While a robot arm swings over a head, this pipe rinses the scalp from brow to crown. Datum: the head's centre, with x out along the swing axis, y along the arm, z square to both.

Water comes from a port in the arm's base: a 10.1 mm bore about the line x = 214, y = −19, open toward +z, with its floor at z = 26 and an O-ring 10 × 1.5 near its mouth. A wall with a 10.1 mm hole lies over it from z = 35 to 41. A flange welded round the pipe lies on that wall and is held by an M4 screw; a welded plug shuts the pipe's far end. A linkage with guards moves below z = 61; the pipe must pass above it and reach round to about x = 20.

Five spray nozzles, on welded stubs with 4.4 mm spigots, must each wet a different track. They pass 1 l/min together at 0.5 bar. Heads reach 100 mm radius. Keep within 220 mm of the swing axis. Warm water, shampoo, knocks from carers. 20 a year.

One bent tube has no joints on the way that could leak or catch hair. I take cold-drawn 304, 10 mm outside to suit the port, with a 2 mm wall that bears welded stubs and knocks. Through the 6 mm bore 1 l/min runs at 0.6 m/s, so the last nozzle gets nearly the pressure of the first.

The pipe rises from the port and turns at z = 80, which leaves 14 mm between tube and guards; the nozzles hang lower, to z = 65, and leave 4 mm. It runs inward, turns along the arm, and then follows the head in a long bend of 125 mm radius to x = 21. The two tight bends are both 20 mm on the centre line, so one tool makes them.

Five 4.5 mm holes take the stubs. They are rolled about the pipe by 10° to 35° toward the plane z = 0, to lay the jets' tracks side by side as the arm swings. The third hole's roll is 15°: on a head of 95 mm radius its jet lands at x = 43, between the tracks at 55 and 27. At 35° it would land at x = 55, on the second jet's track. The tube is polished after drilling.

CAD program (build123d, mm):

```python
"""Right brow pipe."""

import math
from build123d import *

Z = Vector(0, 0, 1)
CUT = Mode.SUBTRACT
ON_END = (Align.CENTER, Align.CENTER, Align.MIN)


def sin(degrees):
    return math.sin(math.radians(degrees))


def cos(degrees):
    return math.cos(math.radians(degrees))


def facing(at, way, across=None):
    """The place at `at` whose z points along `way`."""
    return Plane(origin=at, x_dir=across, z_dir=way).location


def rod(at, way, d, length, mode=Mode.ADD):
    with Locations(facing(at, way)):
        Cylinder(d / 2, length, align=ON_END, mode=mode)


def bore(at, way, d, depth):
    rod(at, way, d, depth, CUT)


def only(part):
    return part.part.solid()


box_xs = (130, 222)
box_in = 35
base_x = 206
base_mid = (base_x + box_xs[1]) / 2
pipe_at, pipe_d, pipe_wall, pipe_socket, pipe_z = (base_mid, -19), 10, 2, 9, 80
pipe_start = box_in - pipe_socket + 0.5
pipe_bend_r = 20
stub_hole = 4.5
pipe_runs = {"brow": (180, [37, (-90, pipe_bend_r), 43, (75, 125), 24]), "nape": (135, [124])}
pipe_nozzles = {"brow": ((80, 30), (130, 15), (182, 15), (234, 10), (285, 35)), "nape": ((88, 25), (110, 40))}


def pipe_edges(kind, side):
    """The centre line of a pipe that leaves the arm base toward side * z."""
    heading, run = pipe_runs[kind]
    way, up = Vector(cos(heading), sin(heading)), side * Z
    root = Vector(*pipe_at, side * pipe_start)
    knee = Vector(*pipe_at, side * (pipe_z - pipe_bend_r))
    at = knee + (up + way) * pipe_bend_r
    edges = [Edge.make_line(root, knee), Edge.make_tangent_arc(knee, up, at)]
    for step in run:
        if isinstance(step, tuple):
            angle, r = step
            edges.append(Edge.make_tangent_arc(at, way, at + way.rotate(Axis.Z, angle / 2) * 2 * r * abs(sin(angle / 2))))
            way = way.rotate(Axis.Z, angle)
        else:
            edges.append(Edge.make_line(at, at + way * step))
        at = edges[-1] @ 1
    return edges


def along_pipe(kind, side, distance=None):
    """A point of the centre line and its heading; without a distance, the pipe's end."""
    line = Wire(pipe_edges(kind, side)[2:])
    share = distance / line.length if distance else 1
    return line @ share, line % share


def nozzle_places(kind, side):
    spots = []
    for distance, roll in pipe_nozzles[kind]:
        at, way = along_pipe(kind, side, distance)
        aim = Z.cross(way) * cos(roll) - Z * side * sin(roll)
        spots.append(facing(at + aim * (pipe_d / 2 + 0.1), aim))
    return spots


kind = "brow"
side = 1

edges = pipe_edges(kind, side)
with BuildPart() as pipe:
    with BuildSketch(Plane(edges[0] @ 0, z_dir=edges[0] % 0)) as section:
        Circle(pipe_d / 2)
        Circle(pipe_d / 2 - pipe_wall, mode=CUT)
    sweep(path=Wire(edges))
    for place in nozzle_places(kind, side):
        bore(place.position, -Plane(place).z_dir, stub_hole, pipe_d / 2)

result = only(pipe)
```
